- Moving half of a push-pull latch: pushed in it locks a front plate to its drawer, pulled out it frees it.
- Datum: latch axis and the plate's front face; z forward.
- Latch body: a collar 9.5 mm across ends at z = 8 and stops the inward stroke. The way through it is 3.4 mm wide and 4.8 mm high, narrowing to 4.4 mm high behind the plate.
- Two sprung legs end in lips at z = -8 to -7.4, 1 mm apart. Locked, they must be held 3.8 mm apart and click into place.
- Stroke 3.5 mm. The plunger is pressed in once from the front and must then stay captive.
- Worked by finger and thumb with up to 40 N.
- The plate ends 8 mm from the axis; an M4 screw head may sit 12.5 mm below it.
- 8,000 a year, -20 to +60 °C.

The stem does four jobs along its length. Its tip is a tapered bead, 4.2 mm thick, which parts the lips on the way in. Behind its square shoulder the lips close on a 0.9 mm neck, and the bead overlaps each by 1.6 mm. That keeps the plunger captive even if the lips have taken a set. The neck, 3.2 mm wide, carries a 40 N pull at 14 MPa.

Next comes a 37 degree wedge that spreads the lips, then a groove 0.2 mm deep on each side with 30 degree flanks. The lips click into it as the knob meets the collar.

The knob is 15.5 mm across, which stays inside the plate's end and clears the screw head. It has a shallow dish for the thumb, and its rim stands 9 mm off the plate when locked, so fingertips get behind it.

Polycarbonate is stiff and slides well on an unlike plastic. Flutes thin the stem to a 1.4 mm web against sink marks.

CAD program (FreeCAD, mm):

```python
"""Latch plunger. Drawn pulled out. A flat stem: bead, neck, spreading wedge, detent groove, and a step that backs the spread legs."""

from math import radians, tan

import FreeCAD as App
import Part
from FreeCAD import Vector

PLAY = 0.1
KNOB_D, KNOB_T, KNOB_RIM, KNOB_EDGE, DISH_R, DISH_DEPTH = 15.5, 3, 2, 0.8, 27, 0.8
STROKE = 3.5
COLLAR_D = 9.5
COLLAR_Z = 5.5
COLLAR_T = 2.5
BARB_LAND = 0.3
LEG_W = 3.2
LEG_END = -8
LEG_GAP, ROOT_GAP, FLARE_Z, FLARE_H = 4.4, 4.8, -1, 2
LIP_H = 0.6
NECK_T, BEAD_H = 0.9, 2.6  # the bead, as wide as the shank, stops the outward stroke even on lips that have taken a set
RAMP_ANGLE, DETENT_ANGLE, DETENT, DETENT_BACK = 37, 30, 0.2, 0.3
FLUTE_W, FLUTE_L, WEB_T = 1.6, 9, 1.4
KNOB_Z = COLLAR_Z + COLLAR_T + STROKE
LIP_Z = LEG_END + LIP_H

neck, shank, step = NECK_T / 2, LEG_GAP / 2 - PLAY, ROOT_GAP / 2 - PLAY
wedge, flank = (shank - neck) / tan(radians(RAMP_ANGLE)), DETENT / tan(radians(DETENT_ANGLE))
catch, groove, top = LEG_END - PLAY, LEG_END + STROKE - DETENT_BACK, KNOB_Z + KNOB_T

knob = Part.makeCone(COLLAR_D / 2, KNOB_D / 2, KNOB_T - KNOB_RIM, Vector(0, 0, KNOB_Z)).fuse(
    Part.makeCylinder(KNOB_D / 2, KNOB_RIM, Vector(0, 0, top - KNOB_RIM))
)
rim_edges = [
    e for e in knob.Edges
    if isinstance(e.Curve, Part.Circle) and abs(e.Curve.Radius - KNOB_D / 2) < 1e-6
]
knob = knob.makeFillet(KNOB_EDGE, rim_edges)
dish = Part.makeSphere(DISH_R)
dish.rotate(Vector(0, 0, 0), Vector(0, 1, 0), -90)
dish.translate(Vector(0, 0, top - DISH_DEPTH + DISH_R))

side = [
    (neck, LEG_END - BEAD_H), (shank, catch - BARB_LAND), (shank, catch),
    (neck, catch), (neck, LIP_Z), (shank, LIP_Z + wedge), (shank, groove - flank), (shank - DETENT, groove),
    (shank - DETENT, LIP_Z + STROKE), (shank, LIP_Z + STROKE + flank), (shank, FLARE_Z), (step, FLARE_Z + FLARE_H),
    (step, KNOB_Z),
]
outline = side + [(-y, z) for y, z in reversed(side)]
points = [Vector(-LEG_W / 2, y, z) for y, z in outline + outline[:1]]
stem = Part.Face(Part.makePolygon(points)).extrude(Vector(LEG_W, 0, 0))

# flutes core out the stem
x, r = WEB_T / 2, FLUTE_W / 2
low, high = KNOB_Z - FLUTE_L, KNOB_Z - FLUTE_W
slot = Part.Wire([
    Part.LineSegment(Vector(x, r, low), Vector(x, r, high)).toShape(),
    Part.Arc(Vector(x, r, high), Vector(x, 0, high + r), Vector(x, -r, high)).toShape(),
    Part.LineSegment(Vector(x, -r, high), Vector(x, -r, low)).toShape(),
    Part.Arc(Vector(x, -r, low), Vector(x, 0, low - r), Vector(x, r, low)).toShape(),
])
flute = Part.Face(slot).extrude(Vector(shank, 0, 0))

result = knob.cut(dish).fuse(stem).cut(flute).cut(flute.mirror(Vector(0, 0, 0), Vector(1, 0, 0)))
Part.show(result)
```
